A robot's forearm extends by a lead screw inside a square tube, 40 mm outside and 32 inside. This housing closes the tube's rear end, carries the screw and holds the motor that drives it. Take the tube's end face and the screw's axis as datum. The screw has a 10 mm journal for two 10 x 26 x 8 ball bearings, and its thrust collar bears 17 mm inside the tube. The motor lies beside the tube, 50 mm from the screw, on a flange with four M4 screws on 26 x 42 mm, in 4.5 mm holes; a recess in the flange's underside, 30.05 mm wide and 2 deep, can centre it. Two equal gears, 52 mm across the tips and with 0.16 mm of backlash, run from 8 to 16 mm behind the datum. Blocks round the tube offer M4 threads 26 mm to one side of the axis and 24 mm to the other, 19 mm above and below. The screw pushes or pulls 850 N at most. Forty are built yearly, for use in rain.

Both shafts must stay 50 mm apart for the gears to mesh, so one piece locates them. It is milled from 6061-T6. On its screws alone the motor's flange could shift 0.25 mm, which takes up 2 x 0.25 x tan 20° = 0.18 mm of backlash where the gears have 0.16, so they could jam. The front face therefore has a ring round the motor's hole, 30 h7 outside and 1.8 mm high, that fits the flange's recess. It leaves the flange a shift of about 0.04 mm, which takes up only 0.03 mm of backlash.

A plug 31.8 mm square enters the tube by 17 mm and centres the screw in it. The bearings sit partly inside this plug, which keeps the case only 20 mm thick behind the tube. They stand on both sides of a 2 mm rib, the front one flush with the plug's end under the collar. The rib takes the thrust: 850 N over pi x 26 x 2 = 163 mm² is 5 MPa.

The gear room is two overlapping 54 mm circles, 13 mm deep, which leaves 1 mm round the teeth. It opens to the rear, so the gears go on last and a flat cover closes it. Four through holes let long screws hold cover and case to the blocks together; two threads hold the cover beyond the motor.

The part in build123d (millimetres):

```python
"""Telescope case."""

import math
from build123d import *

def ring(radius, count, start=0):
    """Points evenly spaced on a circle."""
    return [polar(radius, start + 360 * k / count) for k in range(count)]


def polar(radius, angle):
    return (radius * math.cos(math.radians(angle)), radius * math.sin(math.radians(angle)))


def corners(dx, dy, x=0, y=0):
    """The four points dx and dy to each side of a centre."""
    return [(x + a * dx, y + b * dy) for a, b in ((1, 1), (-1, 1), (-1, -1), (1, -1))]


CLEAR = {3: 3.4, 4: 4.5, 5: 5.5, 6: 6.6, 8: 9}  # ISO 273 clearance holes
COUNTERBORE = {3: 6, 4: 7.5, 5: 9.5, 6: 10.5}
SUNK_HEAD = 2.24  # ISO 10642, in diameters
BEARINGS = {"6000": (10, 26, 8), "6001": (12, 28, 8), "6005": (25, 47, 12), "6805": (25, 37, 7), "6807": (35, 47, 7), "6907": (35, 55, 10), "6908": (40, 62, 12), "7903": (17, 30, 7), "32904": (20, 37, 12)}
SEATS = {name: outside - 0.01 for name, (_, outside, _) in BEARINGS.items()}  # a light press on the outer ring
LEAD_IN = 0.5
G36 = {"d": 36, "long": (42, 66, 16), "tail": 22, "pilot": 22, "bolts": ring(14, 4, 45), "m": 3, "shaft": (8, 25), "key": 3}
SMALL = {"module": 1.5, "teeth": 44, "face": 14, "worm": 18, "centres": 42, "radius": 44, "end": 44, "under": 20, "thrust": "7903", "shim": 22, "bolts": corners(13, 21), "motor": G36,
         "front": "6005", "seal": (30, 40, 4)}  # a worm joint that has the same motor flange; only the flange's bolts are used here
OUTER_TUBE = 40
OUTER_WALL = 4
OUTER_SPAN = (-32, 365)
INNER_START = -15
COLLAR_FACE = INNER_START - OUTER_SPAN[0]
GEARBOX_T, SLIDE_TEETH = 20, 50  # two equal gears of module 1
GEARBOX_BOLTS = [(x, s * 19) for x in (-26, 24, 76) for s in (-1, 1)]
MOTOR_RING = (30, 1.8)  # diameter, to h7, and height; it fits the recess in the motor's flange


def at(x=0, y=0, z=0, up=(0, 0, 1), along=None):
    """A frame whose Z points up and whose X points along."""
    return Plane((x, y, z), along or ((0, 1, 0) if abs(up[0]) > 0.9 else (1, 0, 0)), up).location


def outline(points):
    """A closed sketch through (x, y) corners; a third number rounds that corner."""
    with BuildSketch(mode=Mode.PRIVATE) as sketch:
        with BuildLine():
            Polyline([p[:2] for p in points], close=True)
        make_face()
        for x, y, radius in (p for p in points if len(p) > 2):
            fillet(sketch.vertices().sort_by_distance((x, y, 0))[0], radius)
    return sketch.sketch


def oblong(x, y, radius=0):
    """A rectangle between limits, with round corners."""
    return outline([(a, b, radius) if radius else (a, b) for a, b in ((x[0], y[0]), (x[1], y[0]), (x[1], y[1]), (x[0], y[1]))])


def about(size, middle=0):
    return (middle - size / 2, middle + size / 2)


def pad(sketch, z0, z1, on=Location(), mode=Mode.ADD):
    """Extrudes a sketch from z0 to z1 of a frame."""
    extrude(sketch.moved(on * Pos(0, 0, z0)), z1 - z0, Plane(on).z_dir, mode=mode)


def pocket(sketch, z0, z1, on=Location()):
    pad(sketch, z0, z1, on, Mode.SUBTRACT)


def circles(d, points=((0, 0),)):
    with BuildSketch(mode=Mode.PRIVATE) as sketch:
        with Locations(*points):
            Circle(d / 2)
    return sketch.sketch


def turned(points, on=Location(), mode=Mode.ADD):
    """Revolves a half section of (diameter, z) corners about Z; a third number chamfers that corner."""
    with BuildSketch(Plane.XZ, mode=Mode.PRIVATE) as half:
        with BuildLine():
            Polyline([(p[0] / 2, p[1]) for p in points], close=True)
        make_face()
        for d, z, size in (p for p in points if len(p) > 2):
            chamfer(half.vertices().sort_by_distance((d / 2, z, 0))[0], size)
    revolve(half.sketch.moved(on), Axis.Z.located(on), mode=mode)


def holes(on, points, d, depth):
    """Holes down from a face. Tapped holes are drawn at the thread's diameter."""
    pocket(circles(d, points), -depth, 0, on)


def screw_holes(on, points, m, depth, bore=0, sunk=False):
    """Clearance holes for screws of size m: plain, counterbored or countersunk."""
    holes(on, points, CLEAR[m], depth)
    if bore:
        holes(on, points, COUNTERBORE[m], bore)
    for point in points if sunk else ():
        turned([(0, 0), (SUNK_HEAD * m, 0), (0, -SUNK_HEAD * m / 2)], on * Pos(*point), Mode.SUBTRACT)


def seat(on, d, depth):
    """A bore with a lead-in at its mouth."""
    turned([(0, 0), (d + 2 * LEAD_IN, 0), (d, -LEAD_IN), (d, -depth), (0, -depth)], on, Mode.SUBTRACT)


def gearbox_outline():
    return oblong((-32, SLIDE_TEETH + 32), about(62), 12)


plug = COLLAR_FACE
inside = OUTER_TUBE - 2 * OUTER_WALL - 0.2
with BuildPart() as case:
    pad(gearbox_outline(), -GEARBOX_T, 0)
    pad(oblong(about(inside), about(inside), 2), 0, plug)
    pad(circles(MOTOR_RING[0], [(SLIDE_TEETH, 0)]), 0, MOTOR_RING[1])  # centres the motor's flange
    with BuildSketch(Plane.XY.offset(-GEARBOX_T)) as room:
        add(circles(SLIDE_TEETH + 4, [(0, 0), (SLIDE_TEETH, 0)]))
        fillet([v for v in room.vertices() if abs(v.Y) > 1], 2)
    extrude(amount=13, mode=Mode.SUBTRACT)
    seat(at(z=-7, up=(0, 0, -1)), SEATS["6000"], 14)  # the rear 6000, against the rib
    seat(at(z=plug), SEATS["6000"], 8)  # the front 6000
    holes(at(z=plug), [(0, 0), (SLIDE_TEETH, 0)], 22, plug + 7)
    holes(at(SLIDE_TEETH), SMALL["bolts"], 4, 7)
    screw_holes(at(), GEARBOX_BOLTS[:4], 4, GEARBOX_T)
    holes(at(z=-GEARBOX_T, up=(0, 0, -1)), GEARBOX_BOLTS[4:], 4, 11)

result = case.part
```
